Two 15 × 24 × 5 mm ball bearings carry a rover's wheel hub, and this part keeps their inner rings apart on the 15.005 mm journal. The housing has a rib 7.9 mm thick between the outer rings, with a 22 mm bore. The inner rings measure 17.9 mm outside, and the outer rings 18.3 mm inside. Hub and inner rings turn at 86 rpm, and the wheel can push sideways with 50 N. The bearings must not be squeezed against each other. They are shielded and run indoors. The yearly number is 400.

The length does the work. At 8.0 mm the spacer is 0.1 mm longer than the housing's rib, so the inner rings seat on it before the outer rings can be pinched. The bearings keep a little end play and no preload.

Its outside is 17.6 mm, just under the inner rings' 17.9 mm, and stays 0.35 mm clear of the outer rings all round. The 15.2 mm bore slides over the journal, which leaves the centring to the bearings.

The wall is 1.2 mm. A side push of 50 N over 62 mm² is about 0.8 MPa, so aluminium 6061-T6 is ample. The ring is turned, bored and faced to length. Its two faces must be parallel, as an error there would tilt the inner rings. One end has a 0.3 mm lead-in.

The model, in CadQuery:

```python
"""Bearing spacer."""

import cadquery as cq

LEAD_IN = 0.3
BEARING_BORE = 15
BEARING_GAP = 8
RACE_D = 17.6

BEARING_SPACER_BORE = BEARING_BORE + 0.2

spacer = (
    cq.Workplane("XY")
    .circle(RACE_D / 2)
    .extrude(BEARING_GAP)
    .faces(">Z")
    .edges()
    .chamfer(LEAD_IN)
    .faces(">Z")
    .workplane()
    .hole(BEARING_SPACER_BORE)
)

result = spacer
```
